The gaps between a robot's wrist links need a seal against coolant mist and dust (IP54) that service can remove by hand, because the coupling screws are reached through the same gap.

The seat is a smooth cylinder, 72.4 mm in diameter. Take the shoulder at its inner end as datum. In three of the five places a notch 5.6 mm wide cuts into the seat from 4 mm outward. In the other two, two 3 mm pin holes open in it, centred at 2.2 mm, and this part must cover them. A loose aluminium ring, 75 mm outside and greased on both faces, begins at 4.5 mm. This part must seal on the cylinder and keep the ring pressed outward against the next link's lip. In three of the five places that lip turns, up to 175° either way at 180°/s, so the pressure should be light.

To come off, the part has to pass over diameters of up to 76 mm. It may stand 1 mm proud of the ring. Each arm takes five, which makes 7,500 a year.

Sealing, springing and coming off by hand all ask for a soft elastic ring, so this is a plain band of compression-moulded silicone. Passing over 76 mm stretches it by only 10%.

It is moulded 5% under size, with a bore of 68.8 mm for the 72.4 mm seat, so that its own tension seals it there without a clamp. At 1% under size it wouldn't. Rubber keeps its volume, so squeezing the band by 6% in width, from 4.8 mm to the 4.5 mm of its room, makes it grow 3% in diameter. A bore of 71.7 mm would become 74.0 mm, and only friction on the end faces would hold the band down. The 68.8 mm bore grows to only 71.1 mm and still grips the seat.

The room is 4.5 mm wide and the band 4.8 mm, which the 5% stretch on the seat narrows to 4.68 mm. The 0.18 mm that is left, a squeeze of 4%, is the spring that holds the ring against the lip. It is small on purpose, since the ring has to slide in three of the places.

The free outside diameter is 72.3 mm. Stretched, squeezed and lying on its seat, the band stands about 0.5 mm above the ring, inside the 1 mm allowed. A band 1% under size and 75 mm outside could lift off and stand 1.2 mm above, which is too much. A plain rectangular section has no wrong way round and needs only a simple mould.

The part in FreeCAD (millimetres):

```python
"""Small band, drawn free. The shoulder of its seat, the brief's datum, lies at Z = 44, and the loose ring lies toward +Z."""

import FreeCAD as App
import Part
from FreeCAD import Vector

BAND_SET = 0.3  # the band is this much wider than its room

# Z runs along the joint module's axis toward the output; *_r are radii.
# skin
port_r = 37.5
front = 44
nose = 50
# coupling
land_r = 36.2

ring_from = nose - 1.5


def ring(inner, outer, z0, z1):
    base = Vector(0, 0, z0)
    return Part.makeCylinder(outer, z1 - z0, base).cut(Part.makeCylinder(inner, z1 - z0, base))


def band():
    """The bore is 5% under the seat's diameter, and still grips when the squeeze widens it. The band presses the loose ring against the next link's lip; both faces of the ring are greased."""
    return ring(0.95 * land_r, 0.964 * port_r, front, ring_from + BAND_SET)  # on its seat it stands 0.5 above the ring


result = band()
Part.show(result)
```
